Design the lasting lid of a helium-filled disk drive, 2,000,000 a year. It closes on the flat top of a die-cast aluminium rim that measures 101.6 × 144 mm outside and is 1.0 mm wide. Two of its corners have 3 mm radii; the other two run out into small ears. The joint must keep helium in for five years at 5 to 55 °C.

Inside the rim, flush with its top, lies an adhesive sheet of 77 × 120 mm that holds the lid's middle. The strip between sheet and rim is unsupported and at most 11.3 mm wide along the long sides. Inside pressure may exceed outside by 0.02 MPa. The lid may rise no more than 0.4 mm above the rim and may not project past it.

Rubber and adhesive both let helium through, so the lid is welded to the rim. That calls for aluminium on aluminium: 3003-H14 sheet, stamped flat.

At 0.3 mm thick it leaves 0.1 mm of the height allowed. The unsupported strip acts as a plate held at both edges, so its stress is 0.02 × (11.3 / 0.3)² / 2 = 14 MPa, far below the yield of this sheet.

The outline is 101.3 × 143.7 mm with 2.85 mm corners. That sets the edge at least 0.15 mm inside the rim's outer edge, so a small placing error doesn't make it overhang. It still covers 0.85 mm of the rim for the laser seam. There are no holes or embosses, since each would be another place to leak or distort. Tightness of the seam on a die casting is to be tested.

The part in FreeCAD (millimetres):

```python
"""Outer cover."""

import FreeCAD as App
import Part
from FreeCAD import Vector

WIDTH = 101.6
LENGTH = 146.0
TUB_Y = 2.0
TUB_R = 3.0
OUTER_T = 0.3
INSET = 0.15

cover = Part.makeBox(
    WIDTH - 2 * INSET,
    LENGTH - TUB_Y - 2 * INSET,
    OUTER_T,
    Vector(-WIDTH / 2 + INSET, TUB_Y + INSET, 0),
)
upright = [
    e
    for e in cover.Edges
    if abs(e.Vertexes[0].Z - e.Vertexes[1].Z) > OUTER_T / 2
]
result = cover.makeFillet(TUB_R - INSET, upright)

Part.show(result)
```
